Design the block that carries a marking head up and down inside its column. Take the datum midway across the column, in the plane of the guide rods, at the block's underside.

Two 30 mm rods stand at x -5.5 and 37.5. Each gets two press-in bushes, 35 mm outside and 25 long. The lift screw is at x -39; its bronze nut has a 25.9 mm body and a flange below with four M5 screws on 20 x 32 mm. At the rear, y 25, the head's collar bears through a slot, with M6 screws at x -23 and 16, z 18 and 62, and 6 mm dowels at x ±26, z 73. A brass locking shoe, 52 x 28 x 9 mm, must press on both rods from behind, centred at x 16, z 40.

The column leaves x ±59.5 and y ±27. Stops 372 mm apart must allow 280 mm of travel. The head weighs 160 N, about 90 mm ahead of the rods. We build 300 a year.

Everything meets in one piece, so I mill it from S235 bar, 116 x 50 x 80 mm, and blacken it. That leaves 1.5 mm at the column's sides and 2 mm front and rear. The 80 mm height leaves 292 mm of travel.

Height also sets the bush load. With bushes at both ends their centres are 55 mm apart, so the head's 160 N x 90 mm = 14.4 N m gives 260 N, or 130 N on each bush. On 30 x 25 mm that is 0.17 MPa.

The rod bores go straight through at 35 mm, so each pair of bushes shares one bore. The shoe's pocket is 11 mm deep and lies in the 30 mm between the bushes. It breaks into both bores, and the shoe touches bare rod.

One dowel hole is round and the other a short slot, so the dowels' spacing needn't match exactly. The nut's body has its own 26 mm bore, with four M5 threads below.

The model, in build123d:

```python
"""Nut block."""

import math
from dataclasses import dataclass
from build123d import *

X, Y, Z = (1, 0, 0), (0, 1, 0), (0, 0, 1)
FRONT = (0, -1, 0)
SIDES = (-1, 1)
CUT = Mode.SUBTRACT
PITCH = {2.5: 0.45, 3: 0.5, 4: 0.7, 5: 0.8, 6: 1, 8: 1.25, 10: 1.5}
CLEAR = {2.5: 2.9, 3: 3.4, 4: 4.5, 5: 5.5, 6: 6.6, 8: 9, 10: 11}
DRILL_POINT = 140
LEAD_IN = 0.5
DOWEL_D, DOWEL_L, DOWEL_FIT, DOWEL_SLOT = 6, 20, 0.03, 2  # ISO 2338 m6; holes are reamed so much under or over the pin


@dataclass(frozen=True)
class Holes:
    """A pattern of like holes: their mouths, the way they run in, and how they are finished."""
    at: list
    way: tuple
    d: float
    depth: float
    kind: str = "drill"  # drill, tap, ream, bore (a fit with a flat floor), recess or slot (drawn out along x)
    blind: bool = False
    counterbore: tuple = (0, 0)
    countersink: float = 0
    relief: float = 0  # a thread's mouth is drilled to the clearance size so deep, which gives its screw more length to stretch

    @property
    def core(self):
        return {"tap": round((self.d - PITCH.get(self.d, 0)) * 10 + 0.01) / 10 if self.d > 3 else self.d - PITCH.get(self.d, 0), "ream": round(self.d - 0.2, 1)}.get(self.kind, self.d)

    @property
    def core_depth(self):
        return self.depth + {"tap": 3 * PITCH.get(self.d, 0), "ream": 0.6}.get(self.kind, 0) * self.blind


def tapped(at, way, screw, depth, blind=True, relief=0):
    return Holes(at, way, screw, depth, "tap", blind, relief=relief)


def seat(at, way, d, depth, blind=True):
    return Holes(at, way, d, depth, "bore", blind, countersink=d + 2 * LEAD_IN)


def slipped(at, way, dowel, depth, blind=True):
    return Holes(at, way, dowel + DOWEL_FIT, depth, "ream", blind, countersink=dowel + 0.6)


def located(at, way, dowel, depth, blind=True):
    """A slot and a round hole for a pair of dowels, so that their distance needn't match."""
    return [Holes(at[:1], way, dowel + DOWEL_FIT, depth, "slot", blind), slipped(at[1:], way, dowel, depth, blind)]


def level(points, z):
    return [(x, y, z) for x, y in points]


def grid(a, b):
    return [(i * a / 2, j * b / 2) for i in SIDES for j in SIDES]


SCREW_X = -39
ROD_D = 30
RODS = [(-5.5, 0), (37.5, 0)]
COLLAR_H = 80
BLOCK_W = 116
BLOCK_D = 50
BUSH_D = 35
NUT_D = 26
NUT_SCREWS = grid(20, 32)
SHOE_X = (RODS[0][0] + RODS[1][0]) / 2
SHOE_W = 52
SHOE_H = 28
SHOE_R = 4
SHOE_PLAY = 0.2
PAD_SCREWS, PAD_DOWELS, PAD_DOWEL_IN = [(x, s * 22) for x in (-23, SHOE_X) for s in SIDES], [(s * 26, 33) for s in SIDES], 14
SHOE_POCKET_DEPTH = (BLOCK_D - ROD_D) / 2 + 1
NUT_BLOCK_HOLES = [
    seat(level(RODS, 0), Z, BUSH_D, COLLAR_H, False), seat([(SCREW_X, 0, 0)], Z, NUT_D, COLLAR_H, False),
    tapped([(SCREW_X + x, y, 0) for x, y in NUT_SCREWS], Z, 5, 10),
    tapped([(x, BLOCK_D / 2, z + COLLAR_H / 2) for x, z in PAD_SCREWS], FRONT, 6, 10),
    *located([(x, BLOCK_D / 2, z + COLLAR_H / 2) for x, z in PAD_DOWELS], FRONT, DOWEL_D, DOWEL_L - PAD_DOWEL_IN + 1)]


def outline(corners):
    """A face through corners (x, y), each rounded if it has a radius as its third number."""
    stops = []
    for before, corner, after in zip([corners[-1], *corners], corners, [*corners[1:], corners[0]]):
        p, r = Vector(*corner[:2]), corner[2] if len(corner) > 2 else 0
        a, b = (Vector(*before[:2]) - p).normalized(), (Vector(*after[:2]) - p).normalized()
        half = math.radians(a.get_angle(b)) / 2
        stops.append((p + a * (r / math.tan(half)), p + (a + b).normalized() * (r / math.sin(half) - r), p + b * (r / math.tan(half))) if r else (p,))
    edges = []
    for stop, following in zip(stops, [*stops[1:], stops[0]]):
        if len(stop) == 3:
            edges.append(Edge.make_three_point_arc(*stop))
        if (following[0] - stop[-1]).length > 1e-6:
            edges.append(Edge.make_line(stop[-1], following[0]))
    return Face(Wire(edges))


def rectangle(x, y, r=0):
    return outline([(x[0], y[0], r), (x[1], y[0], r), (x[1], y[1], r), (x[0], y[1], r)])


def span(size, middle=0):
    return middle - size / 2, middle + size / 2


def prism(face, axis, ends, mode=Mode.ADD):
    """Extrudes a sketch along an axis; it is drawn in (y, z), (x, z) or (x, y)."""
    plane, way = {"X": (Plane.YZ, X), "Y": (Plane.XZ, Y), "Z": (Plane.XY, Z)}[axis]
    extrude(Pos(Vector(way) * ends[0]) * (plane * face), ends[1] - ends[0], dir=way, mode=mode)


def block(x, y, z, mode=Mode.ADD, r=0):
    prism(rectangle(x, y, r), "Z", z, mode)


def facing(at, way):
    return Plane(origin=at, z_dir=way).location


def slot_faces(h):
    return [Plane(p, x_dir=X, z_dir=h.way) * rectangle(span(h.d + DOWEL_SLOT), span(h.d), h.d / 2) for p in h.at]


def bore(*patterns):
    """Cuts patterns of holes."""
    for h in patterns:
        if h.kind == "slot":
            extrude(slot_faces(h), h.depth, dir=h.way, mode=CUT)
            continue
        r, (wide, sunk) = h.d / 2, h.counterbore
        mouth = [(wide / 2, 0), (wide / 2, sunk), (r, sunk)] if wide else [(h.countersink / 2, 0), (r, h.countersink / 2 - r)] if h.countersink else [(r, 0)]
        if h.relief:
            wide = CLEAR[h.d] / 2
            mouth = [(wide, 0), (wide, h.relief), (r, h.relief + (wide - r) / math.tan(math.radians(DRILL_POINT / 2)))]
        floor = [(0, h.depth)]
        if h.blind and h.kind in ("tap", "ream"):
            floor = [(h.core / 2, h.depth), (h.core / 2, h.core_depth), (0, h.core_depth + h.core / 2 / math.tan(math.radians(DRILL_POINT / 2)))]
        elif h.kind == "bore" and not h.blind:
            floor = [(r + LEAD_IN, h.depth), (0, h.depth)]
        wall = [(r, h.depth - LEAD_IN * (h.kind == "bore" and not h.blind))]
        cutter = Solid.revolve(Plane.XZ * outline([(0, 0), *mouth, *wall, *floor]), 360, Axis.Z)
        add([facing(p, h.way) * cutter for p in h.at], mode=CUT)


def shoe_outline(play=0):
    return rectangle(span(SHOE_W + 2 * play), span(SHOE_H + 2 * play), SHOE_R + play)


with BuildPart() as nut_block:
    block(span(BLOCK_W), span(BLOCK_D), (0, COLLAR_H))
    prism(Pos(SHOE_X, COLLAR_H / 2) * shoe_outline(SHOE_PLAY), "Y", (BLOCK_D / 2 - SHOE_POCKET_DEPTH, BLOCK_D / 2), CUT)
    bore(*NUT_BLOCK_HOLES)

result = nut_block.part
```
